- Stores oil and spreads it on a guide rail, so that two guide blocks can be lubricated from one point. Two in each axis, 12,000 a year.
- Datum: the rail's underside (z = 0) and its middle.
- Rail: 12 wide, 8 high, with a V-shaped ball groove in each side, 1 mm deep at z = 5.5.
- It rides between two blocks on the same rail. They are 27 wide, reach from z = 3 to 13, and leave 7.6 mm between them.
- A saddle covers both blocks at z = 13. Oil comes down through it by a 3 mm hole, 8 mm to one side of the rail's middle.
- Travels with the blocks at up to 500 mm/s.
- There is no room for screws or a holder.

Oil arrives at one point and has to reach both sides of the rail, without a pipe. Wool felt does that by itself: it soaks up the oil, carries it across and lets it out slowly where it rubs. It is cut on a steel-rule die.

The felt is 8 mm thick in a 7.6 mm gap, so the blocks nip it by 0.4 mm and it needs no fastening. Its top lies at z = 13, against the saddle, and at 26 mm wide it reaches 13 mm from the middle. The oil hole at 8 mm so opens straight onto it.

The cut-out has the rail's own section, with two points that reach into the ball grooves, where the oil is needed. The outline stays 0.5 mm inside the blocks on each side, and its bottom edge at z = 3 is level with theirs.

CAD program (FreeCAD, mm):

```python
"""Oil felt. Nipped between the two blocks of a rail: it stores the oil that comes down through the saddle, and lays it on both raceways.

Drawn as seen along the rail: x runs across it from its middle, y up from its underside (the brief's z), and z along it from the felt's middle.
"""

import FreeCAD as App
import Part
from FreeCAD import Vector

EDGE = 0.5  # how far the felt stays inside the blocks on each side, and its corner radius
GUIDE_W = 12
GUIDE_H = 8
BLOCK_W = 27
BLOCK_H = 13
BLOCK_UNDER = 3
FELT_T = 8


def mirrored(half):
    """A whole section from one half; corners are (across, up), from the bottom up."""
    return half + [(-y, z) for y, z in reversed(half)]


def guide_section(play=0):
    side, top = GUIDE_W / 2 + play, GUIDE_H + play
    corners = mirrored([(side, 0), (side, 4.5), (side - 1, 5.5), (side, 6.5), (side, top)])
    points = [Vector(u, v, -FELT_T / 2) for u, v in corners]
    return Part.Face(Part.makePolygon(points + points[:1]))


width = BLOCK_W - 2 * EDGE
felt = Part.makeBox(width, BLOCK_H - BLOCK_UNDER, FELT_T, Vector(-width / 2, BLOCK_UNDER, -FELT_T / 2))
felt = felt.makeFillet(EDGE, [e for e in felt.Edges if e.BoundBox.ZLength > FELT_T / 2])

result = felt.cut(guide_section().extrude(Vector(0, 0, FELT_T)))
Part.show(result)
```
